The equipment box of a mobile robot has a light inner frame, with six bars across its width: two at the floor, two at the top and two at mid-length under the lid. Each spans 550 mm between the flat faces of 30 mm square uprights or rails and must lie flush with them. The worst load falls on the middle pair, which hold a lamp column between them: a 100 N push at the column's top becomes about 340 N up or down at the middle of each bar. The frame is indoors and closed in by panels, its weight counts against a battery vehicle, and 180 bars are needed a year.

Six bars with the same span can be one part number, sized for the worst place. Taken as simply supported, a middle bar sees 340 × 550 / 4 = 47 N m. A 30 × 30 × 3 mm tube has a section modulus of about 2,250 mm³ at its vent hole, which gives 21 MPa. That is low even for aluminium softened by welding, and it keeps the column from swaying.

6063-T6 tube is a stock extrusion, a third of steel's weight for its volume, and its 3 mm wall is easy to TIG-weld. Sawn square to 550 mm, it butts against the flat faces beside it and lies flush, with no end shaping.

Both ends are closed by the weld, so a 4 mm vent is drilled at mid-length. There are no other holes, and the bar fits any of the six places.

The model, in FreeCAD:

```python
"""Frame cross bar."""

import FreeCAD as App
import Part
from FreeCAD import Vector

TUBE, STEEL_WALL, TUBE_R, VENT_D = 30, 2, 3, 4
POST_X = 290
FRAME_WALL = 3


def rounded_bar(size, radius, z0, z1):
    """A square bar along z, centred on the axis, with rounded long edges."""
    bar = Part.makeBox(size, size, z1 - z0, Vector(-size / 2, -size / 2, z0))
    upright = [e for e in bar.Edges if abs(e.Vertexes[0].Z - e.Vertexes[1].Z) > 1e-6]
    return bar.makeFillet(radius, upright)


wall = FRAME_WALL
z0 = 0
z1 = 2 * POST_X - TUBE
vent = True

outer = rounded_bar(TUBE, TUBE_R + wall - STEEL_WALL, z0, z1)
inner = rounded_bar(TUBE - 2 * wall, TUBE_R - STEEL_WALL, z0, z1)
part = outer.cut(inner)
if vent:
    # through the +x wall only, with 1 mm to spare on each side
    start = Vector(TUBE / 2 - wall - 1, 0, (z0 + z1) / 2)
    part = part.cut(Part.makeCylinder(VENT_D / 2, wall + 2, start, Vector(1, 0, 0)))

result = part
Part.show(result)
```
